Free-running rear wheel for a light toy coach, two per toy, 200,000 a year. Distances run outward from the pad that the hub turns against.
- Axle: a fixed split pin, 8.4 mm across, its axis 28 mm above the floor. Its two barbs begin at 9.5 mm and reach 4.8 mm from the axis; they spring in as the wheel is pushed on.
- The coach's side lies level with the pad and must not be rubbed. A carved board on it stands 3 mm out and arches over the wheel, 30.5 mm from the axis.
- A domed ornament, 43.6 mm across, snaps into the outer face and seats at 6.8 mm. It has three tabs at 120 degrees, each 26 degrees wide and 1.2 mm thick; their 0.5 mm barbs catch 1.6 mm inward of that seat.
- Load: about 1 N in play, 70 N when a child leans on the coach. It runs dry, on hard floors.

The axis height fixes the radius at 28 mm. What remains is to carry 70 N with little plastic. I use moulded ABS: a 7.5 mm wide tread, hollow from behind, joined to the hub by a 1.5 mm web.

The bore is 8.7 mm, 0.3 mm over the pin, enough for a dry bearing that must not bind. The hub is 8.9 mm long between pad and barbs 9.5 mm apart, so it has 0.6 mm of end play, and the barbs overlap it by 0.45 mm. A flare at the bore's inner mouth guides the prongs in. The tread starts 1.7 mm out from the pad with the hub midway in its end play, and 1.4 mm with the hub against the pad. It needs that much: the bore widens to 8.86 mm at the flare, so the wheel can lean 0.38 mm in 8.3 mm, or 2.6 degrees, which brings the tread's edge in by 1.0 mm. Pushed hard sideways, it still clears the coach by 0.4 mm. A tread 8 mm wide would start 0.5 mm further in, and could brush the coach by 0.1 mm. The board's arch clears the tread by 2.5 mm.

The ornament drops into a 44 mm recess and rests on the web. Three slots in the web let its tabs through, and with a web of 1.5 mm the barbs close behind it with 0.1 mm to spare. The slots also run straight through, so no slide is needed.

The part in CadQuery (millimetres):

```python
"""Rear wheel. z runs outward from 1.2 mm off the pad."""

import math
import cadquery as cq

WALL = 1.5
REAR_R = 28
WHEEL_W = 8  # the tread's outer edge
TREAD_AT = 0.5  # its inner edge, clear of the coach when the wheel leans
WHEEL_Y = 36.4
STUB_D = 8.4
PAD_Y = 35.2
HUB_D = 11.6
HUB_OUT = 2.4
WEB_AT = 4.1
REAR_RIM = 6
ORNAMENT_T, ORNAMENT_TAB, ORNAMENT_TURNS = 1.2, 13, (30, 150, 270)  # a tab's thickness; half its angle; where the tabs lie
ORNAMENT_BARB = 0.5


def polar(r, degrees):
    return r * math.cos(math.radians(degrees)), r * math.sin(math.radians(degrees))


def round_edge(body, at, radius):
    """Fillet the circular edge whose own radius is `at`."""
    return body.edges("%CIRCLE").filter(lambda e: abs(e.radius() - at) < 0.01).fillet(radius)


r = REAR_R
rim = REAR_RIM

seat, web, hub, bore = r - rim, WEB_AT + WALL, PAD_Y + 0.3 - WHEEL_Y, STUB_D / 2 + 0.15
wheel = (
    cq.Workplane("XZ")
    .polyline([
        (r - WALL, TREAD_AT),
        (r, TREAD_AT),
        (r - 0.15, WHEEL_W),
        (seat + 0.05, WHEEL_W),
        (seat, web),
        (HUB_D / 2, web),
        (HUB_D / 2 - 0.05, web + HUB_OUT),
        (bore, web + HUB_OUT),
        (bore + 0.08, hub + 0.6),
        (bore + 0.55, hub),
        (HUB_D / 2, hub),
        (HUB_D / 2 + 0.1, WEB_AT),
        (seat + WALL - 0.1, WEB_AT),
        (seat + WALL, WHEEL_W - WALL),
        (r - WALL - 0.15, WHEEL_W - WALL),
    ])
    .close()
    .revolve(360, (0, 0, 0), (0, 1, 0))
)
wheel = round_edge(wheel, r - 0.15, 2.6)
wheel = round_edge(wheel, seat + 0.05, 0.6)
wheel = round_edge(wheel, r - WALL - 0.15, 0.8)

inner, outer = seat - 0.3 - ORNAMENT_T - ORNAMENT_BARB, seat - 0.15
half = ORNAMENT_TAB + 0.6
for turn in ORNAMENT_TURNS:
    slot = (
        cq.Workplane("XY", origin=(0, 0, WEB_AT))
        .moveTo(*polar(outer, turn - half))
        .threePointArc(polar(outer, turn), polar(outer, turn + half))
        .lineTo(*polar(inner, turn + half))
        .threePointArc(polar(inner, turn), polar(inner, turn - half))
        .close()
        .extrude(WALL)
    )
    wheel = wheel.cut(slot)

result = wheel
```
